- Permanent hinge pin of a drive carrier's folding handle.
- Heights are from the bay's floor, on which the carrier slides; the bay's roof is at 18.4.
- Two steel ears, each 0.8 thick: the lower from 0.5 to 1.3 with a 1.6 hole, the upper from 16.0 to 16.8 with a 2.1 hole.
- The handle's 2.25 bores fill 1.35 to 5.4 and 11.4 to 15.6. A wound spring of 2.7 bore sits between them.
- Worst load: 260 N sideways, shared by the two ears.
- It goes in last, from above, with everything else in place. The handle must still swing freely afterwards.
- 500,000 a year.

The danger is the setting: upset a plain pin and the ears close on the handle. So the shank steps from 2.0 to 1.5 at the lower ear, and its shoulder rests on that ear at height 1.3. The setting force goes into the shoulder, and the handle keeps its 0.45 of end float.

The tail is spun orbitally to 2.6 across within the 0.5 under the ear, so nothing hangs below the floor line. A press would swell the shank instead. On top, a head 4.0 across and 0.5 thick stays well under the roof.

At 130 N an ear, the 1.5 end sees 74 MPa in shear. Soft C10C steel bears that, and heads and spins without cracking. Bending of the shank depends on where the bores bear, and is to be tested. The rivet is cold headed and zinc plated.

The part in CadQuery (millimetres):

```python
"""Pivot rivet."""

import cadquery as cq

HEIGHT = 16.8
PLAY = 0.2
SHEET = 0.8
WALL_FOOT = 0.5
RIVET_HEAD = (4, 0.5)
RIVET_D, RIVET_END, TAIL_D = 2, 1.5, 2.6


def rivet_profile(staked=True):
    """Radius and height: the shoulder seats on the lower ear, so that setting can't pinch the lever."""
    head, shank, tenon, shoulder, top = RIVET_HEAD[0] / 2, RIVET_D / 2, RIVET_END / 2, WALL_FOOT + SHEET, HEIGHT + RIVET_HEAD[1]
    end = WALL_FOOT - WALL_FOOT * (TAIL_D / RIVET_END) ** 2
    tail = [(0, 0), (TAIL_D / 2, 0), (TAIL_D / 2, WALL_FOOT), (tenon, WALL_FOOT)] if staked else [(0, end), (tenon, end)]
    return [*tail, (tenon, shoulder), (shank, shoulder), (shank, HEIGHT), (head, HEIGHT), (head, top - PLAY), (head - PLAY, top), (0, top)]


staked = True

rivet = (
    cq.Workplane("XZ")
    .polyline(rivet_profile(staked))
    .close()
    .revolve(360, (0, 0, 0), (0, 1, 0))
)

result = rivet
```
